The body of a pneumatic gripper holds its cylinder, two levers and the jaw guide. Datum: centre of the base; Z up, X along jaw travel, Y to the rear.

- Piston: 25 mm bore, 9 mm rod sealed by a 9 x 2 O-ring in the body, upper stop at Z 37.3; closed below by a cap on a 26 x 1.2 circlip at Z 2.
- Levers: 4.9 thick, on removable 4 x 20 pins at X ±17.25, Z 53, each held from behind by an M5 x 6 set screw.
- Two hardened rails, 65.8 x 14.96 x 2.9, backs 19 apart, centred at Z 67, with an M5 cross screw through them that draws the head's walls together; 12 mm wide jaws run between them on balls, which the screw preloads.
- Cover plate: 1 mm thick, on top of the rails; its two tabs, 4.7 wide and 17.3 over both ends, lie in notches in the head.
- Adapter: 26 spigot; M6 at (20, 11) and (-20, -11); 4 mm dowel at (-20, 10).
- Brackets: M5 through Y, or M6 from behind with 10 mm centring rings, at X ±18, Z 30; two M6 in the left face, 22 apart, Z 42.
- Two M5 air ports; 4 mm round switches beside the bore.
- 8 bar, under 300 g, 1,500 a year.

The mass limit rules out steel: about 90 cm³ of metal is 240 g in 6061-T6 and 700 g in steel. At 1,500 a year I saw extruded flat bar and mill all six sides, then hard anodise. The rail seats are masked, so they stay at 15 mm for the rails' slip fit.

The lower block is 52 x 33.6 mm, and only the head widens to 66, where the rails need the length. A 5 mm slot runs right through it for the levers. The rear of the head is set back 0.3 mm to stay off a bracket.

Pivot holes are reamed from behind to a shoulder, with a 3.5 mm hole in front for knocking the pin out. The step from the 26 mm recess into the bore is a 30 degree taper, so the seals slide over it undamaged. The piston seal then crosses the lower air port's 2 mm mouth in the bore, at Z 10.5, where a sharp edge could cut it: I round that edge by 0.2 mm, before anodising. The thinnest wall to the bore, 2 mm behind the side switch pockets, sees about 5 MPa at 8 bar.

The part in build123d (millimetres):

```python
"""Body."""

import math
from build123d import *

PISTON_STROKE = 8.1
EDGE = 0.3                                  # edge break and lead-in
THREAD_EDGE = 0.2                           # countersink beyond a thread's major diameter
DRILL_POINT = 140
TAP_DRILL = {2.5: 2.05, 5: 4.2, 6: 5}
BODY_W, BODY_T, BODY_H = 52, 33.6, 77
HEAD_W, HEAD_Z, HEAD_R, HEAD_ROOT_R = 66, 56, 4, 0.5
REAR_RELIEF = 0.3                           # keeps the head clear of the mounting face
GUIDE_Z = 67                                # middle of the rails and cross screw
CHANNEL_W, CHANNEL_Z = 12.6, 58.5
SEAT_W, SEAT_H = 19, 15                     # over both rails; masked against anodising, so these are the finished sizes
SLOT_W, SLOT_Z = 5, 47                      # for the levers
LIP_NOTCH_W = 5.2
LIP_NOTCH_L = CHANNEL_W + LIP_NOTCH_W
CROSS_M = 5
CROSS_CLEAR = 5.3
CROSS_SINK_D = 10
CROSS_SINK = 3.2
PIVOT_X, PIVOT_Z, KNOCK_OUT_D = 17.25, 53, 3.5
PIN_D, PIN_END, PIVOT_PIN_L = 4, 0.4, 20    # m6 in H7: a tap fit
SET_M = 5
SET_THREAD = 8
SET_DRILLED = 9.5
PIVOT_REAMED = BODY_T / 2 - REAR_RELIEF + PIVOT_PIN_L / 2 - PIN_END + (PIN_D - KNOCK_OUT_D) / 2  # the pin's chamfer seats there
MOUNT_M = 6
THROUGH_PITCH, THROUGH_Z, THROUGH_D = 36, 30, 5.1  # passes an M5 screw; tapped M6 from behind
THROUGH_SINK_D, THROUGH_SINK = 9, 5         # for ISO 4762 M5 heads
THROUGH_THREAD = 16                         # runs out into the side pocket
RING_SEAT_D, RING_SEAT = 10, 3              # H8, for 10 h8 centring rings
BASE_HOLES, BASE_THREAD, BASE_DRILLED = [(20, 11), (-20, -11)], 12, 15  # M6 on the adapter's 40 x 22
BASE_DOWEL, BASE_DOWEL_D, BASE_DOWEL_DEPTH = (-20, 10), 4, 4  # H9
REAM_STOCK, REAM_RUN_OUT = 0.2, 0.8         # drill under and past a blind reamed hole
SIDE_PITCH, SIDE_Z, SIDE_THREAD, SIDE_DRILLED = 22, 42, 8, 10  # M6 in the left face
SWITCH_D, SWITCH_NECK, SWITCH_EDGE = 4.4, 3.1, 0.2  # drilled from the base, 0.2 over the form-milled slot
FRONT_PITCH, FRONT_DEPTH = 19, 4.4
SIDE_DEPTH, SIDE_MOUTH_W, SIDE_MOUTH_DEPTH = 9, 5, 4.6
POCKET_D, FRONT_POCKET_Z, FRONT_POCKET_DEPTH, FRONT_POCKET_R = 8, 47, 4.8, 0.5
SIDE_POCKET_DEPTH = 11.5
FRONT_SWITCH_Y = -BODY_T / 2 + FRONT_DEPTH - SWITCH_D / 2
SIDE_SWITCH_X = BODY_W / 2 - SIDE_DEPTH + SWITCH_D / 2
PORT_A, PORT_B, PORT_M = (-9, 10.5), (9, 24.5), 5
PORT_THREAD, PORT_DRILLED, PASSAGE_D, PASSAGE_L = 5, 6.3, 2, 19.5
PORT_MOUTH_R = 0.2                          # of port A in the bore, before anodising
BORE_D, ROD_BORE_D, RECESS_D = 25, 9, 26    # the recess is H9 and centres the gripper
CLIP_Z, CLIP_T, CLIP_GROOVE_D, CLIP_GROOVE_W = 2, 1.2, 27.2, 1.3  # DIN 472 26 x 1.2
REAR_CAP_H = 5
REAR_CAP_FLANGE = 1
ROD_GROOVE_D = 12.3
ROD_GROOVE_Z = 39.2
ROD_GROOVE_W = 2.6
ROD_BORE_EDGE = 0.5                         # lead-in for the rod
LEAD_ANGLE = 30                             # to the axis, of the step from recess to bore
REAR_CAP_Z = CLIP_Z + CLIP_T
RECESS_H = REAR_CAP_Z + REAR_CAP_FLANGE
BORE_LEAD = (RECESS_D - BORE_D) / 2 / math.tan(math.radians(LEAD_ANGLE))
SHOULDER_TOP = 21
PISTON_Z = REAR_CAP_Z + REAR_CAP_H + PISTON_STROKE  # jaws open
ROOF_Z = PISTON_Z + SHOULDER_TOP
DOWN = (Align.CENTER, Align.CENTER, Align.MAX)


def drilled_hole(d, depth):
    """A blind hole with the drill's point, at the current locations."""
    Cylinder(d / 2, depth, align=DOWN, mode=Mode.SUBTRACT)
    with Locations((0, 0, -depth)):
        Cone(0, d / 2, d / 2 / math.tan(math.radians(DRILL_POINT / 2)), align=DOWN, mode=Mode.SUBTRACT)


def chamfered_hole(d, depth, edge=EDGE):
    """A flat-ended hole with a lead-in, at the current locations."""
    Cylinder(d / 2, depth, align=DOWN, mode=Mode.SUBTRACT)
    Cone(d / 2, d / 2 + edge, edge, align=DOWN, mode=Mode.SUBTRACT)


def tapped_hole(m, thread, drilled):
    chamfered_hole(m, thread, THREAD_EDGE)
    drilled_hole(TAP_DRILL[m], drilled)


def corners(sketch, *points):
    """The sketch's vertices that lie nearest to the points."""
    return [sketch.vertices().sort_by_distance((*p, 0))[0] for p in points]


base = Plane((0, 0, 0), x_dir=(1, 0, 0), z_dir=(0, 0, -1))
front = Plane.XZ.offset(BODY_T / 2)
rear = Plane((0, BODY_T / 2, 0), x_dir=(-1, 0, 0), z_dir=(0, 1, 0))
right = Plane.YZ.offset(BODY_W / 2)
left = Plane((-BODY_W / 2, 0, 0), x_dir=(0, -1, 0), z_dir=(-1, 0, 0))
with BuildPart() as body:
    # T-shaped block with a round-cornered head
    with BuildSketch(Plane.XZ) as tee:
        Rectangle(BODY_W, HEAD_Z, align=(Align.CENTER, Align.MIN))
        with Locations((0, HEAD_Z)):
            Rectangle(HEAD_W, BODY_H - HEAD_Z, align=(Align.CENTER, Align.MIN))
        fillet(corners(tee, (BODY_W / 2, HEAD_Z), (-BODY_W / 2, HEAD_Z)), HEAD_ROOT_R)
    extrude(amount=BODY_T / 2, both=True)
    rims = [e for f in body.faces().filter_by(Axis.Y) for e in f.edges() if e.center().Z < GUIDE_Z]
    chamfer(rims + body.edges().filter_by(Axis.Y).group_by(Axis.Z)[0], EDGE)
    with BuildSketch(Plane.XY.offset(SLOT_Z)):
        Rectangle(2 * HEAD_W, 2 * BODY_T)
        with Locations((0, -REAR_RELIEF / 2)):
            RectangleRounded(HEAD_W, BODY_T - REAR_RELIEF, HEAD_R, mode=Mode.SUBTRACT)
    extrude(amount=BODY_H, mode=Mode.SUBTRACT)

    # Jaw channel, rail seats with their lead-ins, and lever slot; notches for the cover plate's tabs
    with BuildSketch(Plane.YZ):
        with Locations((0, CHANNEL_Z)):
            Rectangle(CHANNEL_W, BODY_H - CHANNEL_Z, align=(Align.CENTER, Align.MIN))
        with Locations((0, GUIDE_Z)):
            Rectangle(SEAT_W, SEAT_H)
        with Locations((0, SLOT_Z)):
            Rectangle(SLOT_W, GUIDE_Z - SLOT_Z, align=(Align.CENTER, Align.MIN))
    extrude(amount=HEAD_W, both=True, mode=Mode.SUBTRACT)
    with BuildSketch(right.offset((HEAD_W - BODY_W) / 2), left.offset((HEAD_W - BODY_W) / 2)):
        with Locations((0, GUIDE_Z)):
            Rectangle(SEAT_W + 2 * EDGE, SEAT_H + 2 * EDGE)
    extrude(amount=-2 * EDGE, taper=45, mode=Mode.SUBTRACT)
    with BuildSketch(Plane.XY.offset(GUIDE_Z)):
        SlotOverall(LIP_NOTCH_L, LIP_NOTCH_W, rotation=90)
    extrude(amount=BODY_H - GUIDE_Z, mode=Mode.SUBTRACT)
    chamfer(body.edges().group_by(Axis.Z)[-1], EDGE)

    # Cylinder: centring recess, circlip groove, bore, rod guide and its seal groove
    with BuildSketch(Plane.XZ):
        Polygon((0, 0), (RECESS_D / 2 + EDGE, 0), (RECESS_D / 2, EDGE), (RECESS_D / 2, RECESS_H), (BORE_D / 2, RECESS_H + BORE_LEAD),
                (BORE_D / 2, ROOF_Z), (ROD_BORE_D / 2 + ROD_BORE_EDGE, ROOF_Z), (ROD_BORE_D / 2, ROOF_Z + ROD_BORE_EDGE),
                (ROD_BORE_D / 2, GUIDE_Z), (0, GUIDE_Z), align=None)
        for d, z, w in ((CLIP_GROOVE_D, CLIP_Z, CLIP_GROOVE_W), (ROD_GROOVE_D, ROD_GROOVE_Z, ROD_GROOVE_W)):
            with Locations((0, z)):
                Rectangle(d / 2, w, align=Align.MIN)
    revolve(axis=Axis.Z, mode=Mode.SUBTRACT)

    # Air ports
    with Locations(right), Locations(PORT_A, PORT_B):
        tapped_hole(PORT_M, PORT_THREAD, PORT_DRILLED)
        drilled_hole(PASSAGE_D, PASSAGE_L)

    # Switch grooves and the pockets that they end in
    with BuildSketch(front):
        with Locations((0, FRONT_POCKET_Z)):
            SlotCenterToCenter(FRONT_PITCH, POCKET_D)
    extrude(amount=-FRONT_POCKET_DEPTH, mode=Mode.SUBTRACT)
    mouth, *_, floor = body.edges(Select.LAST).group_by(Axis.Y)
    fillet(floor, FRONT_POCKET_R)
    chamfer(mouth, EDGE)
    with BuildSketch():
        with Locations((0, FRONT_SWITCH_Y)), GridLocations(FRONT_PITCH, 0, 2, 1):
            Circle(SWITCH_D / 2)
            Rectangle(SWITCH_NECK, FRONT_DEPTH, align=(Align.CENTER, Align.MAX))
        with Locations((0, -BODY_T / 2)), GridLocations(FRONT_PITCH, 0, 2, 1), GridLocations(SWITCH_NECK, 0, 2, 1):
            RegularPolygon(SWITCH_EDGE, 4)
    extrude(amount=FRONT_POCKET_Z, mode=Mode.SUBTRACT)
    with Locations(right, left), Locations((0, THROUGH_Z)):
        chamfered_hole(POCKET_D, SIDE_POCKET_DEPTH)
    with BuildSketch():
        with PolarLocations(SIDE_SWITCH_X, 2):
            Circle(SWITCH_D / 2)
            Rectangle(SIDE_DEPTH, SWITCH_NECK, align=(Align.MIN, Align.CENTER))
        with PolarLocations(BODY_W / 2, 2):
            Rectangle(2 * SIDE_MOUTH_DEPTH, SIDE_MOUTH_W)
        with GridLocations(BODY_W, SIDE_MOUTH_W, 2, 2):
            RegularPolygon(SWITCH_EDGE, 4)
    extrude(amount=THROUGH_Z, mode=Mode.SUBTRACT)

    # Cross screw
    with Locations(front), Locations((0, GUIDE_Z)):
        chamfered_hole(CROSS_SINK_D, CROSS_SINK)
        Hole(CROSS_CLEAR / 2, BODY_T / 2)
    with Locations(rear.offset(-REAR_RELIEF)), Locations((0, GUIDE_Z)):
        chamfered_hole(CROSS_M, BODY_T / 2, THREAD_EDGE)

    # Lever pivots: reamed from behind to a shoulder, with a knock-out hole in front
    with Locations(front), Locations((PIVOT_X, PIVOT_Z), (-PIVOT_X, PIVOT_Z)):
        chamfered_hole(KNOCK_OUT_D, BODY_T / 2)
    with Locations(rear.offset(-REAR_RELIEF)), Locations((PIVOT_X, PIVOT_Z), (-PIVOT_X, PIVOT_Z)):
        Hole(PIN_D / 2, PIVOT_REAMED)
        tapped_hole(SET_M, SET_THREAD, SET_DRILLED)

    # Mounting holes: through the broad faces, in the left face and in the base
    with Locations(front), Locations((0, THROUGH_Z)), GridLocations(THROUGH_PITCH, 0, 2, 1):
        chamfered_hole(THROUGH_SINK_D, THROUGH_SINK)
        Hole(THROUGH_D / 2, BODY_T / 2)
    with Locations(rear), Locations((0, THROUGH_Z)), GridLocations(THROUGH_PITCH, 0, 2, 1):
        chamfered_hole(RING_SEAT_D, RING_SEAT)
        Hole(MOUNT_M / 2, THROUGH_THREAD)
    with Locations(left), Locations((0, SIDE_Z)), GridLocations(SIDE_PITCH, 0, 2, 1):
        tapped_hole(MOUNT_M, SIDE_THREAD, SIDE_DRILLED)
    with Locations(*[base.shift_origin((x, y, 0)) for x, y in BASE_HOLES]):
        tapped_hole(MOUNT_M, BASE_THREAD, BASE_DRILLED)
    with Locations(base.shift_origin((*BASE_DOWEL, 0))):
        chamfered_hole(BASE_DOWEL_D, BASE_DOWEL_DEPTH)
        drilled_hole(BASE_DOWEL_D - REAM_STOCK, BASE_DOWEL_DEPTH + REAM_RUN_OUT)

    # Lower air port's mouth in the bore: rounded, since the piston seal crosses it on its way in
    mouth_x = math.sqrt((BORE_D / 2) ** 2 - PORT_A[0] ** 2)
    fillet(body.edges().sort_by_distance((mouth_x, *PORT_A))[0], PORT_MOUTH_R)

result = body.part
```
